At the tip of a satellite's solar paddle sits a magnetometer, far from the craft's own currents. The opposite paddle carries a shorter counterweight on the same two screws. Design the bracket for either; two are needed a year.

- Panel: 10.45 mm thick, rising outward at 25° when open. The bracket goes on its underside, the cell side.
- From the tip edge: M4 threads 26 mm in, at ±30 mm. Solar cells begin 44 mm in, and 47 mm to each side.
- Instrument: flat base of 76 mm diameter, two M4 threads at ±16 mm, 10 mm above its centre. Its axis must be level when the paddle is open.
- Load: 0.4 kg, centre of mass 45 mm from its base, 20 g from any side. The counterweight has 0.5 kg at 18 mm.
- The bracket must not disturb the magnetic field.

Level axis and 25° panel ask for two flats with a bend of 65° between them. I laser-cut 3.04 mm 5052-H32, which is non-magnetic, and bend it once at 4 mm inside radius.

The seat reaches 42 mm in from the tip edge and is 74 mm wide, so it stays off the cells. Its fold starts 0.5 mm inside the panel's edge but has risen only 0.03 mm there, which the sheet gives, and the flange rises past the tip.

The flange is 38 mm long on its outer side, with the instrument's two holes 12 mm from its end. The base overhangs it, which is harmless, since two screws hold it against the flat.

The magnetometer is the worse load. Its centre of mass lies 78 mm from the seat's screws: 78 N × 78 mm = 6.1 N m. Across their two 4.5 mm holes, 65 mm of width remain: 65 × 3.04² / 6 = 100 mm³, hence 61 MPa, well below the sheet's yield.

CAD program (build123d, mm):

```python
"""Tip bracket. x runs outward along the panel, whose tip edge is at x = 278; z = 0 is the panel's underside, and the panel lies on the +z side."""

from build123d import *

GAUGE_PLATE = 3.04
UNC_2 = 2.18  # the thread #2-56
CLEAR = {UNC_2: 2.3, 3: 3.4, 4: 4.5, 5: 5.5, 6: 6.6, 8: 8.5, 12: 12.5}
LEAN = 15
PLATE_BEND = 4
DIHEDRAL = 10
OUTER_LONG = 278
TIP_SEAT_S, TIP_SEAT_HALF, TIP_SCREW = 236, 45, (252, 30)
MAGNETOMETER_UP = 16
TIP_BOLT = (16, 10)
DOWN = (Align.CENTER, Align.CENTER, Align.MAX)
UPRIGHT = Plane.YZ.location


def spread(frames, points):
    return [frame * Pos(*point) for frame in frames for point in points]


def outline(points, plane=Plane.XY, rounds=()):
    """A closed sketch; rounds lists (corner number, radius)."""
    with BuildSketch() as sketch:
        Polygon(*points, align=None)
        for k, radius in rounds:
            fillet(sketch.vertices().sort_by_distance((*points[k], 0))[0], radius)
    return plane * sketch.sketch


def bent(line, t, r, plane):
    """The section of a bent sheet that lies to the left of line, with the inside radius r."""
    ways = [(Vector(b) - Vector(a)).normalized() for a, b in zip(line, line[1:])]
    normals = [Vector(-w.Y, w.X) for w in ways]
    shifts = [normals[0], *((a + b) / (1 + a.dot(b)) for a, b in zip(normals, normals[1:])), normals[-1]]
    other = [(p[0] + t * s.X, p[1] + t * s.Y) for p, s in zip(line, shifts)]
    rounds = []
    for k in range(1, len(line) - 1):
        left = ways[k - 1].cross(ways[k]).Z > 0
        rounds += [(k, r + t * left), (2 * len(line) - 1 - k, r + t * (not left))]
    return outline([*line, *other[::-1]], plane, rounds)


def holes(places, d, depth):
    with Locations(*places):
        Cylinder(d / 2, depth, align=DOWN, mode=Mode.SUBTRACT)


TIP_SCREWS = [(TIP_SCREW[0], -TIP_SCREW[1]), TIP_SCREW]
TIP_BOLTS = [(-TIP_BOLT[0], TIP_BOLT[1]), TIP_BOLT]
TIP_ANGLE = 90 - DIHEDRAL - LEAN  # the tip bracket stands upright when the paddle is open
TIP_FACE = Pos(OUTER_LONG + 4, 0, -GAUGE_PLATE) * Rot(0, 90 - TIP_ANGLE, 0) * UPRIGHT * Pos(0, MAGNETOMETER_UP)

corner, end = TIP_FACE * Pos(0, -MAGNETOMETER_UP), TIP_FACE * Pos(0, TIP_BOLT[1] + 12)
line = [(TIP_SEAT_S, -GAUGE_PLATE), *((place.position.X, place.position.Z) for place in (corner, end))]
with BuildPart() as bracket:
    extrude(bent(line, GAUGE_PLATE, PLATE_BEND, Plane.XZ), TIP_SEAT_HALF - 8, both=True)
    holes(TIP_SCREWS, CLEAR[4], GAUGE_PLATE)
    holes(spread([TIP_FACE], TIP_BOLTS), CLEAR[4], GAUGE_PLATE)

result = bracket.part
```
